Under the fire of a tabletop charcoal grill we need a dish that catches ash and embers in water and shields the table from the heat. It should take 0.6 litre, with some freeboard for carrying.

Heights are from the tops of three pips on which the dish rests. The pips are 6 mm across at the top, stand on a 148 mm circle about the bowl's axis, and rise 6 mm from a flat iron floor. They should also centre the dish, and air must stay under it.

Above it hangs the charcoal pot. Its floor is at 32.6 mm, and embers fall from holes within radius 78 mm. Combustion air enters from the side, above 21.5 mm, and has to cross the dish's rim to get under the pot, so leave about 10 mm there. The bowl is clear to radius 120 mm.

The dish goes in and out by hand for every wash. It carries 6 N of water, and may run dry by mistake. Make 30,000 per year.

Water, ash and repeated washing ask for a seamless stainless pan. It is drawn once from 0.46 mm stainless 430, then trimmed and curled at the rim.

The middle is raised by 4 mm and rests on the pips. The slope round it, from radius 80 mm outward, catches against them and centres the dish. The lowest part of the pan still hangs 2 mm clear of the iron floor, so there is air under all of it.

The wall opens from radius 99 to 104 mm over 26 mm, which lets the punch out and reaches well beyond the falling embers. To the brim the pan holds about 0.75 l. With 0.6 l in it, the water stands 17.5 mm deep over the middle and 4.5 mm below the brim.

The rim lies 22.5 mm above the pips, which leaves 10 mm for air under the pot. A narrow flange with a curled edge, 221 mm across, stiffens the thin wall and gives fingers a safe hold.

The part in OpenSCAD (millimetres):

```openscad
// Ash dish. Z = 0 is the lowest face of its inside; the tops of the pips are at Z = DISH_RISE - DISH_T = 3.54.

$fn = 96;
ROUND_FN = 360; // for the large radii about the axis

CURL_R = 1.5; // the rim is rolled under
CURL_ANGLE = 160;
DISH_T = 0.46;
DISH_DEEP = 26; // it takes 0.6 l of water, which quenches the embers and shields floor and table from the fire
DISH_RISE = 4;
// x, z and bend radius of each corner
DISH = [
    [0, DISH_RISE, 0],
    [80, DISH_RISE, 5],
    [87, 0, 5],
    [99, 0, 5],
    [104, DISH_DEEP, 2.5],
    [110, DISH_DEEP, 1.8],
    [110.3, DISH_DEEP - 1.8, 0]
];

// Points along an arc, each as x, z and heading.
function bend(x, z, heading, radius, angle) =
    let (r = sign(angle) * radius, steps = ceil(abs(angle) * $fn / 360))
    [
        for (i = [0 : steps])
            let (h = heading + angle * i / steps)
            [x + r * (sin(h) - sin(heading)), z - r * (cos(h) - cos(heading)), h]
    ];

// The top face of a drawn piece, from the axis to the rim.
function top_line(corners) =
    let (
        last = len(corners) - 1,
        headings = [
            for (i = [0 : last - 1])
                atan2(corners[i + 1][1] - corners[i][1], corners[i + 1][0] - corners[i][0])
        ]
    )
    [
        [corners[0][0], corners[0][1], headings[0]],
        for (i = [1 : last - 1])
            let (
                h = headings[i - 1],
                turn = headings[i] - h,
                radius = corners[i][2],
                setback = radius * tan(abs(turn) / 2)
            )
            each bend(corners[i][0] - setback * cos(h), corners[i][1] - setback * sin(h), h, radius, turn),
        [corners[last][0], corners[last][1], headings[last - 1]]
    ];

// The same, with its rim rolled under.
function curled(corners) =
    let (top = top_line(corners), last = len(top) - 1, rim = top[last])
    concat(
        [for (i = [0 : last - 1]) top[i]],
        bend(rim[0], rim[1], rim[2], CURL_R, -CURL_ANGLE)
    );

// A round shell of sheet that lies under that line.
module drawn(line, thickness) {
    top = [for (p = line) [p[0], p[1]]];
    under = [
        for (i = [len(line) - 1 : -1 : 0])
            let (p = line[i])
            [p[0] + thickness * sin(p[2]), p[1] - thickness * cos(p[2])]
    ];
    rotate_extrude($fn = ROUND_FN)
        polygon(concat(top, under));
}

drawn(curled(DISH), DISH_T);
```
